A lift carriage in a pipetting robot must report that it is nearly at the top of its 180 mm travel, by interrupting a slotted optical switch on the fixed column. The carriage has a flat upright side with two M3 threads, one 18 mm above the other. With the carriage at the top, the middle of the switch lies 26 mm above the lower thread; its slot opens 10 mm behind the line of threads, ends 17 mm behind it, and is 3 mm wide, centred 0.46 mm outside the carriage's side. A fixed block hangs 36 mm above the lower thread at that point. There is no load beyond handling, and 400 are made a year.

The slot is centred so close to the carriage's side that a flat piece screwed to that side runs straight into it, and no bend is needed. I cut it by laser from 0.91 mm stainless sheet. That leaves about 1 mm of air on each side in the 3 mm slot and is stiff enough not to be bent by a careless hand.

The shape is an upside-down L. A strip 10 mm wide takes the two screws, and at its top a 10 mm high arm reaches back into the slot. The arm enters 5 mm and stops 2 mm short of the slot's floor.

Its top edge is 28 mm above the lower screw, so it passes the middle of the switch 2 mm before the carriage reaches the top, and still stays 8 mm below the fixed block. Corners have a 1 mm radius, and tumbling removes the burrs.

The part in CadQuery (millimetres):

```python
"""Z flag, drawn where it sits on the column with the carriage at the bottom of its travel.

X counts from the column's middle and points out of the carriage's side, which is at X 21; Y points back and Z up. The lower thread is at Y 212, Z 143.
"""

import cadquery as cq

Z_STROKE = 180
Z_SENSOR_Z = 349
FLAG_T = 0.91
BRACKET_W = 42
CLEAR = {2: 2.4, 3: 3.4, 4: 4.5}

Z_FLAG_HOLES = [(212, z) for z in (143, 161)]

top = Z_SENSOR_Z - Z_STROKE + 2
blade = [(207, 138), (217, 138), (217, top - 10), (227, top - 10), (227, top), (207, top)]

flag = (
    cq.Workplane("YZ", origin=(BRACKET_W / 2, 0, 0))
    .polyline(blade)
    .close()
    .extrude(FLAG_T)
    .edges("|X")
    .fillet(1)
    .pushPoints(Z_FLAG_HOLES)
    .circle(CLEAR[3] / 2)
    .cutThruAll()
)

result = flag
```
